The roof ring of a round cocktail bar ties the tops of four uprights together in pairs and must come off again when the bar moves, so it is made as two equal halves, 100 a year, that pass a 900 mm door. Each half sits on two uprights, 18 mm thick, at 45 and 135° from the seam; their top edges lie 2,146 mm above the floor, with tenons 36 mm wide and 18 mm high at 559 and 895 mm radius and solid wood for screws between them. Two whole bottle rings, at 1,690 and 1,796 mm, join all four uprights lower down. Bottles up to 2,067 mm high hang below at 587 mm radius, the outer posts reach 924 mm, and the ceiling may be as low as 2,400 mm.

The tops of the uprights need tying sideways, and a flat ring does that in its stiffest direction. The halves only butt at the seam, so each ties its own pair; the two uprights of a pair stand at right angles, and together they keep the half from shifting any way. But both point at the bar's axis, and about that the half can still turn: a sideways push on one post bends both uprights across their 18 mm. The bottle rings share such a push among all four; how far the top gives is still to be tried on the first bar, with a push at the top of an outer post. Each half is routed from 18 mm plywood, as thick as the tenons are high, so they end flush with the top at 2,164 mm.

The ring runs from 510 to 950 mm radius. That covers the posts and leaves at least 29 mm of wood beyond each mortise, and the open middle shows the robot. A half measures 1,900 × 950 mm, comes from one 2,500 × 1,250 mm sheet, and passes the door on edge.

The mortises are 36.4 × 18.4 mm, with corners relieved for the round cutter, so the tenons go in dry by hand. Two countersunk screws per upright, at 640 and 815 mm radius, hold the halves down. Without glue the canopy comes off as it went on.

The part in CadQuery (millimetres):

```python
"""One half of the canopy. Its underside, at z = 0, lies 2,146 mm above the floor; the ring's axis is z, and the seam lies along x."""

import math
import cadquery as cq


def polar(r, angle):
    return r * math.cos(math.radians(angle)), r * math.sin(math.radians(angle))


CLEAR = {2.5: 2.9, 3: 3.4, 4: 4.5, 5: 5.5, 6: 6.6, 8: 9, 10: 12, 12: 14}  # clearance holes
PLY = 18
ROUTER_R = 4.5
TENON = 36
GLUE = 0.4
CANOPY_R = (510, 950)
CANOPY_SCREW_R = (640, 815)
POST = (866, 924)
INNER_POST = (530, 588)
CANOPY_SCREWS = [polar(r, a) for a in (45, 135) for r in CANOPY_SCREW_R]


def relieved(length, width):
    """Dog bones: the router leaves room for a square edge"""
    reach = ROUTER_R / math.sqrt(2) - 0.1
    bones = (
        cq.Workplane("XY")
        .rect(length - 2 * reach, width - 2 * reach, forConstruction=True)
        .vertices()
        .circle(ROUTER_R)
        .extrude(PLY)
    )
    return cq.Workplane("XY").rect(length, width).extrude(PLY).union(bones)


def mortises(radii):
    """Through mortises for the two uprights that stand on one half of the bar."""
    one = relieved(TENON + GLUE, PLY + GLUE)
    return [one.translate((r, 0, 0)).rotate((0, 0, 0), (0, 0, 1), angle) for angle in (45, 135) for r in radii]


def half_ring(inside, outside):
    return (
        cq.Workplane("XY")
        .moveTo(outside, 0)
        .threePointArc((0, outside), (-outside, 0))
        .lineTo(-inside, 0)
        .threePointArc((0, inside), (inside, 0))
        .close()
        .extrude(PLY)
    )


def make_canopy():
    canopy = half_ring(*CANOPY_R)
    for mortise in mortises((sum(INNER_POST) / 2, sum(POST) / 2)):
        canopy = canopy.cut(mortise)
    return (
        canopy.faces(">Z")
        .workplane(origin=(0, 0, 0))
        .pushPoints(CANOPY_SCREWS)
        .cskHole(CLEAR[4], CLEAR[4] + 2 * 1.75, 90)
    )


result = make_canopy()
```
